Under a tool magazine's carriage hangs the housing for its disc shaft, 300 a year, in coolant mist. Measured down from the carriage's face, which has a 70 mm bore and four M6 threads on an 86 mm circle at 45°, two 6006 bearings (55 x 13 mm) start at 24 and 73 mm, and a cap with six M4 screws on a 64 mm circle clamps their outer rings from below, with a 36 mm long spacer between them; a guard plate bolts on at 15 mm with four M5 screws on the 86 mm circle at 0° and two 4 mm pins at 22.5°, and above it, up to 8.5 mm, a door turns on plastic rings of 104.2 mm bore. The shaft enters from below with a 45 mm locknut on it, a 55 mm coupling reaches 3 mm down, and one-sided tools, which must stop within 0.2 mm, tilt the shaft with 12 N m.

Everything here is round about one axis, and the tools' position depends on it, so I turn the housing from 6061 and anodise it.

Both bearings sit in one straight 55 mm bore, which a single cut keeps in line. They stand 49 mm apart, so the 12 N m puts 12 / 0.049 = 245 N on each. The upper one meets a shoulder with a 49 mm opening, through which the 45 mm locknut passes. Above it the bore widens to 62 mm, 3.5 mm clear of the coupling all round.

A spigot of 69.96 mm, 3 mm high, centres the housing in the carriage.

The outside steps serve the door. A 104 mm journal carries its rings, and a 120 mm lip above keeps them from rising; the guard plate holds them from below. The M6 heads are sunk 6.5 mm, so the plate can lie flat under them.

The body below is 74 mm across. Its 9.5 mm wall has room for the cap's M4 threads.

The model, in FreeCAD:

```python
"""Bearing housing. Origin on the face that meets the carriage."""

import math
import FreeCAD as App
import Part
from FreeCAD import Vector

GUARD_H = 155
GUARD_PIN_ANGLE = 22.5
STOUT_SHEET = 2
DOOR_RING_T = 2
DOOR_PLAY = 0.25
DOOR_Z = GUARD_H + DOOR_RING_T + DOOR_PLAY
DOOR_TOP = DOOR_Z + STOUT_SHEET
LIP_Z = DOOR_TOP + DOOR_PLAY + DOOR_RING_T
NOSE_LOW = 170
NOSE_BORE = 70
SPIGOT_H = 3
SPIGOT_PLAY = 0.04
SPIGOT_D = NOSE_BORE - SPIGOT_PLAY
BEARING = (30, 55, 13, 38)  # sealed 6006: bore, outside, width, inner ring
BEARING_ZS = (84, 133)
BEARING_TOP = BEARING_ZS[1] + BEARING[2]
HOUSING_LOW, HOUSING_D, HOUSING_FLANGE_D, HOUSING_LIP_D, SHOULDER_D, SHOULDER_L = 81, 74, 104, 120, 49, 10
HOUSING_CIRCLE = 86
CAP_CIRCLE = 64
HOUSING_SINK, HOUSING_ROOM_D = 6.5, 62  # its screws' heads lie above the guard; room for the coupling
FINGER_PIN_D = 4
PITCH = {3: 0.5, 4: 0.7, 5: 0.8, 6: 1, 8: 1.25, 10: 1.5, 12: 1.75}
CORE = {4: 3.3, 5: 4.2, 6: 5, 8: 6.8, 10: 8.5, 12: 10.2}
CLEAR = {3: 3.4, 4: 4.5, 5: 5.5, 6: 6.6, 8: 9}
SINK_D = 11  # counterbore for M5 and M6 cap screws
DOWN = Vector(0, 0, -1)
UP = Vector(0, 0, 1)


def polar(r, angle):
    return r * math.cos(math.radians(angle)), r * math.sin(math.radians(angle))


def circle(d, count, start=0):
    return [polar(d / 2, start + 360 * k / count) for k in range(count)]


def turned(*profile):
    """Revolves points of (diameter, z) about the z axis."""
    points = [Vector(d / 2, 0, z) for d, z in profile]
    section = Part.Face(Part.makePolygon(points + points[:1]))
    return section.revolve(Vector(0, 0, 0), Vector(0, 0, 1), 360)


def drilled(points, z, way, d, depth):
    """Drills that start at height z and go the given way."""
    return [Part.makeCylinder(d / 2, depth, Vector(x, y, z), way) for x, y in points]


def tapped(points, z, way, d, depth):
    """Blind threads; the tap drill goes three pitches deeper."""
    return drilled(points, z, way, d, depth) + drilled(points, z, way, CORE[d], depth + 3 * PITCH[d])


GUARD_PINS = circle(HOUSING_CIRCLE, 2, GUARD_PIN_ANGLE)

low, flange, lip, seat = (z - NOSE_LOW for z in (HOUSING_LOW, GUARD_H, LIP_Z, BEARING_TOP))
bore = BEARING[1]
housing = turned(
    (bore + 1, low), (HOUSING_D - 2, low), (HOUSING_D, low + 1), (HOUSING_D, flange), (HOUSING_FLANGE_D - 1, flange), (HOUSING_FLANGE_D, flange + 0.5), (HOUSING_FLANGE_D, lip),
    (HOUSING_LIP_D - 1, lip), (HOUSING_LIP_D, lip + 0.5), (HOUSING_LIP_D, -1), (HOUSING_LIP_D - 2, 0), (SPIGOT_D, 0), (SPIGOT_D, SPIGOT_H - 0.5), (SPIGOT_D - 1, SPIGOT_H),
    (HOUSING_ROOM_D + 1, SPIGOT_H), (HOUSING_ROOM_D, SPIGOT_H - 0.5), (HOUSING_ROOM_D, seat + SHOULDER_L), (SHOULDER_D, seat + SHOULDER_L), (SHOULDER_D, seat), (bore, seat), (bore, low + 1))

screws = circle(HOUSING_CIRCLE, 4, 45)
holes = drilled(screws, flange, UP, CLEAR[6], -flange)
holes += drilled(screws, flange, UP, SINK_D, HOUSING_SINK)
holes += drilled(circle(HOUSING_CIRCLE, 4), 0, DOWN, 5, -flange)  # M5 through, for the guard
holes += drilled(GUARD_PINS, 0, DOWN, FINGER_PIN_D, -flange)
holes += tapped(circle(CAP_CIRCLE, 6), low, UP, 4, 12)

result = housing.cut(holes).removeSplitter()
Part.show(result)
```
